A child presses this wheel rim on the front axle of a toy car by hand, with no more than 70 N. Distances count outward from the car's middle. The axle is 2.0 mm steel wire that ends at 24.0 mm, with a knurl of 2.08 mm from 22.0 to 23.5 mm; its end must be covered. The axle's support rib ends at 13.6 mm, inside a housing 22 mm across that is open at its end, at 17.0 mm. The rim must limit the axle's side play without touching the housing. A soft tyre of 24 mm outside has a 20.2 mm bore, 7 mm long, then a 1 mm lip that narrows to 17 mm over the rim's face. The wheel carries under 0.1 N. The need is 200,000 a year.

The tyre sets the seat: 20.6 mm across stretches its bore by 0.4 mm, and a 22 mm flange stops it on the inside. Moulded in ABS along its axis, the rim needs no slides. It is hollow behind, with 1 mm walls, three domed spokes and thin ribs behind them.

A hub reaches into the open housing and stops 0.3 mm from the rib. The flange stands 0.5 mm off the housing, so the hub always touches first. The bore is blind. The wheel goes home when the axle meets its floor, and about 1 mm of plastic covers the steel. Only the last 2.3 mm of the bore is tight, at 1.98 mm, where the knurl bites by 0.1 mm. Before that it guides the wire at 2.05 mm, so the wheel starts straight and the hard push is short; I estimate 60 N, to be tested.

The part in FreeCAD (millimetres):

```python
"""Front rim."""

import math

import FreeCAD as App
import Part
from FreeCAD import Vector

RIB, RIB_DRAFT = 1, 0.6  # thickness at the free edge
FRONT_HALF = 17
FRONT_R = 11
HUB_PRESS, HUB_PLAY = 0.02, 0.05  # a hub on the plain wire: where the knurl sits, and where it is only guided
SHAFT_D = 2
AXLE_L = 48
BEARING_X, SIDE_PLAY = 13.1, 0.3  # the axles' ribs; play of each hub against them
FRONT_WHEEL = dict(half=FRONT_HALF, flange=FRONT_R, seat=10.3, spokes=6.35, width=8)
WHEEL_GAP = 0.5
FLANGE_T = 0.9
TYRE_LIP = 1
RIM_WALL, RIM_HUB_R, RIM_RIB_H, SPOKE_DEPTH, SPOKES = 1, 2.2, 1.2, 3, 3
RIM_BORE_L, RIM_SEAT_L = 6, 2.3  # only the bore's last stretch is tight, so that a hand presses the wheel home with about 60 N
WINDOW_PITCH, WINDOW_ROUND = 1.23, 0.76  # the arcs between the spokes: middle and radius, in spoke circles
SPOKE_BLEND = 1.1
ORIGIN, AXIS = Vector(0, 0, 0), Vector(0, 0, 1)


def turned(points):
    """Solid of revolution about z from the (radius, z) corners of its section."""
    corners = [Vector(r, 0, z) for r, z in points]
    return Part.Face(Part.makePolygon(corners + corners[:1])).revolve(ORIGIN, AXIS, 360)


def polar(shape, start):
    """One copy of the shape per spoke, the first one turned by the start angle."""
    return [shape.rotated(ORIGIN, AXIS, start + i * 360 / SPOKES) for i in range(SPOKES)]


def star(radius, face):
    """Three domed spokes that stand inside a ring of that radius."""
    under = face - SPOKE_DEPTH
    top, edge, reach = face - 0.3, face - 1.8, radius + 0.6
    drop = top - edge
    dome_r = (reach**2 + drop**2) / (2 * drop)
    half_angle = math.asin(reach / dome_r) / 2
    middle = Vector(dome_r * math.sin(half_angle), 0, top - dome_r * (1 - math.cos(half_angle)))
    dome = Part.Arc(Vector(0, 0, top), middle, Vector(reach, 0, edge)).toShape()
    sides = Part.makePolygon([Vector(reach, 0, edge), Vector(reach, 0, under), Vector(0, 0, under), Vector(0, 0, top)])
    spokes = Part.Face(Part.Wire([dome] + sides.Edges)).revolve(ORIGIN, AXIS, 360)

    window = Part.makeCone(WINDOW_ROUND * radius, WINDOW_ROUND * radius + 0.1, SPOKE_DEPTH, Vector(WINDOW_PITCH * radius, 0, under))
    spokes = spokes.cut(polar(window, 30))
    # the windows' upper edges, without the dome's seam, which lies in the XZ plane
    rims = [e for e in spokes.Edges if e.BoundBox.YLength > 0.1 and e.CenterOfMass.z > face - 1.5]
    return spokes.makeFillet(SPOKE_BLEND, rims)


def rib(start, end, low, high, root):
    """Drafted rib along x, wider towards the top, with its nominal thickness at the height root."""
    def half(z):
        return (RIB + 0.1) / 2 + (z - root) * math.tan(math.radians(RIB_DRAFT))

    corners = [Vector(start, -half(low), low), Vector(start, half(low), low),
               Vector(start, half(high), high), Vector(start, -half(high), high)]
    return Part.Face(Part.makePolygon(corners + corners[:1])).extrude(Vector(end - start, 0, 0))


def rim(half, flange, seat, spokes, width):
    """Axis along z, outward, from the flange's inner face."""
    face = FLANGE_T + width - TYRE_LIP
    hub_end = BEARING_X + RIB / 2 + SIDE_PLAY - half - WHEEL_GAP
    bore_end = AXLE_L / 2 - half - WHEEL_GAP
    under, inside = face - SPOKE_DEPTH, seat - RIM_WALL
    guide, bore = (SHAFT_D + HUB_PLAY) / 2, (SHAFT_D - HUB_PRESS) / 2

    ring = turned([(spokes - 0.05, under), (spokes + 1, under), (spokes + 1.1, face - RIM_WALL - 0.6), (spokes + 2, face - RIM_WALL),
                   (inside - 0.07, face - RIM_WALL), (inside + 0.07, 0), (flange, 0), (flange, FLANGE_T), (seat + 0.07, FLANGE_T),
                   (seat - 0.07, face - 0.4), (seat - 0.4, face), (spokes + 1.7, face), (spokes, face - 1.1)])
    for radius, blend in ((flange, 0.25), (spokes, 0.5)):
        ring = ring.makeFillet(blend, [e for e in ring.Edges
                                       if isinstance(e.Curve, Part.Circle) and abs(e.Curve.Radius - radius) < 0.01])

    hub = Part.makeCone(RIM_HUB_R - 0.1, RIM_HUB_R + 0.05, under - hub_end, Vector(0, 0, hub_end))
    root = under + 0.2
    behind = rib(0, inside + 0.3, root - RIM_RIB_H, root, root)  # ribs behind the spokes
    outer = rib(spokes + 0.6, inside + 0.3, root, root + SPOKE_DEPTH - RIM_WALL - 0.1, root)
    wheel = ring.multiFuse([star(spokes, face), hub] + polar(behind, 90) + polar(outer, 90)).removeSplitter()

    # blind bore: a lead-in, a guide, and the seat into which the axle's knurl bites
    hole = turned([(0, hub_end), (SHAFT_D / 2 + 0.25, hub_end), (SHAFT_D / 2 + 0.21, bore_end - RIM_BORE_L - 0.4), (guide, bore_end - RIM_BORE_L),
                   (guide, bore_end - RIM_SEAT_L - 0.1), (bore, bore_end - RIM_SEAT_L), (bore, bore_end), (0, bore_end)])
    return wheel.cut(hole)


result = rim(**FRONT_WHEEL)
Part.show(result)
```
